- Job: the middle section of a thin servo's housing. It carries motor, gear pins, lower output bearing and circuit board.
- Datum: middle of the upper joint face; y toward the output, z up. The lower joint is at z = -9.4. Outline 8 × 23 mm, corners R0.8.
- Motor: 7 mm across, axis y = -7.2, front at z = -2.3, with a nose 2.5 × 0.5 mm. It enters from below carrying a 2.34 mm pinion.
- Hardened pins: 0.8 mm at y = -2.85, foot at z = -3.4; 1.2 mm at y = 1.5, foot at z = -4.0.
- Wheels: 6.9 mm across on the thin pin, underside z = -1.5; 6.93 mm on the thick pin, underside z = -0.75.
- Bearing 2 × 6 × 2.3 mm at y = 6.3, z = -3.4 to -1.1. A 4.8 mm magnet holder turns below it.
- Board: 6.7 × 13 mm, y = -3.1 to 9.9, top at z = -9.9.
- Four M1.2 screws pass at x = ±3.05, y = ±10.55.
- The upper section's cavity is 7.2 mm wide with round ends at y = ±9.9; the lower's is 6.9 mm wide, y = -3.2 to 10.0.
- Stall load: 62 N on the bearing, about 70 N on the thick pin's foot.
- 5,000 a year.

Both pins and the lower bearing must keep their centres, so the upper side is milled in one set-up: pin holes, bearing seat and wheel rooms. The motor bore and the board's bay follow from below. I choose 6061-T6, anodised, because the wall beside the motor is only 0.475 mm.

A deck crosses the section. The motor's nose is centred in a 2.51 mm hole, which also lets the pinion through; the 7.05 mm bore leaves room for glue. Pin holes are 0.005 mm under size for a press fit. The bearing seat is 5.99 mm, over a ledge with a 5.1 mm opening that touches only the outer ring and clears the magnet holder.

The first wheel runs in a well, on a 2.4 mm boss. The second runs above it on a pad, so neither rubs on the floor.

Two horseshoe spigots, 0.6 mm high, centre the upper section. A 0.5 mm lip below centres the lower one and carries the board.

CAD program (CadQuery, mm):

```python
"""Middle case. Origin: the middle of the upper seam."""

import cadquery as cq

THICK, LENGTH, HEIGHT, CORNER_R = 8, 23, 26.5, 0.8  # the height runs from the motor's cap to the top face
TOP_H = 8.2
MID_H = 9.4
EDGE = 0.1
LEAD_IN = 0.2
SCREW_X = 3.05
SCREW_Y = 10.55
SCREW_CLEAR = 1.3
OUT_Y = 6.3
SCREWS = [(i * SCREW_X, j * SCREW_Y) for i in (-1, 1) for j in (-1, 1)]
CENTRES = (4.35, 4.35, 4.8)  # motor to pin A, pin A to pin B, pin B to output
FIRST_FACE = 0.5
DECK = -1.65
FIRST_WHEEL = -1.5
WHEEL_GAP = 0.25
LEVELS = (FIRST_WHEEL, FIRST_WHEEL + FIRST_FACE + WHEEL_GAP)  # undersides of the wheels
PIN_B_Y = OUT_Y - CENTRES[2]
PIN_A_Y = PIN_B_Y - CENTRES[1]
MOTOR_Y = PIN_A_Y - CENTRES[0]
PINS = [(PIN_A_Y, 0.8, -3.4, LEVELS[0]), (PIN_B_Y, 1.2, -4, DECK)]  # y, d, foot, mouth; at stall the thicker one carries 235 N
PIN_PRESS = 0.005
PILOT_UNDER = 0.1
PIN_RUNOUT = 0.5
BOSS_D, PAD_D, PAD_H, WELL_R = 2.4, 3.1, 0.15, 3.55  # the first gear runs on a boss in a well, the second on a pad on the shelf beside it
SHELF = LEVELS[1] - PAD_H
LOWER_BEARING = (2, 6, 2.3)
PRESS = 0.01
LOWER_SEAT_D = LOWER_BEARING[1] - PRESS
NECK_END = SHELF - LEAD_IN
LOWER_SEAT_FLOOR = NECK_END - LOWER_BEARING[2]
LEDGE_D = 5.1
MOTOR_L = 16
MOTOR_BORE = 7.05
MOTOR_FACE = TOP_H + MOTOR_L - HEIGHT
NOSE_HOLE = 2.51
ROOM_R, ROOM_CORNER, SPIGOT_H, SPIGOT_PLAY = 3.6, 1.1, 0.6, 0.03
RECESS_FROM, RECESS_TO, SLOT_R = -5.5, 4, LOWER_BEARING[1] / 2 + LEAD_IN
BAY_X, BAY_FROM, BAY_TO, BAY_R, BAY_TOP = 3.05, -3.2, 9.6, 1.6, -5
LIP_T, LIP_H, LIP_FROM = 0.4, 0.5, -1.6


def level(z, y=0):
    return cq.Workplane("XY", origin=(0, y, z))


def block(half, y0, y1, z0, z1):
    return level(z0, y0).box(2 * half, y1 - y0, z1 - z0, centered=(True, False, False))


def tray(half, y0, y1, r, z0, z1):
    """A pocket from y0 to y1, with corners r."""
    return block(half, y0, y1, z0, z1).edges("|Z").fillet(r)


def stadium(r, z0, z1):
    """A slot about the output axis and its mirror image."""
    return level(z0).slot2D(2 * (OUT_Y + r), 2 * r, 90).extrude(z1 - z0)


def disc(y, r, z0, z1):
    return level(z0, y).circle(r).extrude(z1 - z0)


def bore(y, *steps):
    """A stepped round hole, given as (radius, z) from its mouth to its end."""
    profile = [(0, steps[0][1]), *steps, (0, steps[-1][1])]
    return cq.Workplane("XZ", origin=(0, y, 0)).polyline(profile).close().revolve(360, (0, 0, 0), (0, 1, 0))


def spigots():
    """Two horseshoes that centre the top case."""
    return (
        stadium(ROOM_R - SPIGOT_PLAY, 0, SPIGOT_H)
        .faces(">Z").edges().chamfer(LEAD_IN)
        .cut(block(THICK / 2, RECESS_FROM, RECESS_TO, 0, SPIGOT_H))
    )


def lip():
    """It centres the bottom case and carries the board."""
    return (
        block(BAY_X + LIP_T - SPIGOT_PLAY, LIP_FROM, BAY_TO + LIP_T - SPIGOT_PLAY, -MID_H - LIP_H, -MID_H)
        .edges("|Z and >Y").fillet(BAY_R + LIP_T - SPIGOT_PLAY)
    )


case = tray(THICK / 2, -LENGTH / 2, LENGTH / 2, CORNER_R, -MID_H, 0).union(spigots()).union(lip())

# the room of the second wheel, with a bay over the motor and one over the lower bearing
case = (
    case.cut(stadium(SLOT_R, SHELF, SPIGOT_H))
    .cut(tray(ROOM_R, RECESS_FROM, RECESS_TO, ROOM_CORNER, SHELF, 0))
    .cut(tray(BAY_X, BAY_FROM, BAY_TO, BAY_R, BAY_TOP - MID_H, BAY_TOP))
    .union(disc(PIN_B_Y, PAD_D / 2, SHELF, SHELF + PAD_H))  # the well leaves a horseshoe of this pad
)

# The deeper room of the first wheel and the motor pinion. It runs on round pin B, whose seat so begins in full metal.
case = (
    case.cut(disc(PIN_A_Y, WELL_R, DECK, 0))
    .cut(disc(-OUT_Y, SLOT_R, DECK, 0))
    .cut(
        level(DECK, (PIN_A_Y + PIN_B_Y) / 2)
        .slot2D(PIN_B_Y - PIN_A_Y + BOSS_D, BOSS_D, 90)
        .extrude(-DECK)
    )
    .union(disc(PIN_A_Y, BOSS_D / 2, DECK, FIRST_WHEEL))
)

for y, d, foot, mouth in PINS:
    r, pilot_r = (d - PIN_PRESS) / 2, (d - PILOT_UNDER) / 2
    case = case.cut(bore(
        y,
        (r + LEAD_IN, mouth), (r, mouth - LEAD_IN), (r, foot),
        (pilot_r, foot), (pilot_r, foot - PIN_RUNOUT),
    ))

# lower bearing seat
case = case.cut(bore(
    OUT_Y,
    (LOWER_SEAT_D / 2 + LEAD_IN, SHELF), (LOWER_SEAT_D / 2, NECK_END), (LOWER_SEAT_D / 2, LOWER_SEAT_FLOOR),
    (LEDGE_D / 2, LOWER_SEAT_FLOOR), (LEDGE_D / 2, BAY_TOP),
))

# the nose centres the motor, the bore takes its glue
case = case.cut(bore(
    MOTOR_Y,
    (NOSE_HOLE / 2, DECK), (NOSE_HOLE / 2, MOTOR_FACE), (MOTOR_BORE / 2, MOTOR_FACE),
    (MOTOR_BORE / 2, EDGE - MID_H), (MOTOR_BORE / 2 + EDGE, -MID_H),
))

case = case.cut(level(-MID_H).pushPoints(SCREWS).circle(SCREW_CLEAR / 2).extrude(MID_H))

result = case
```
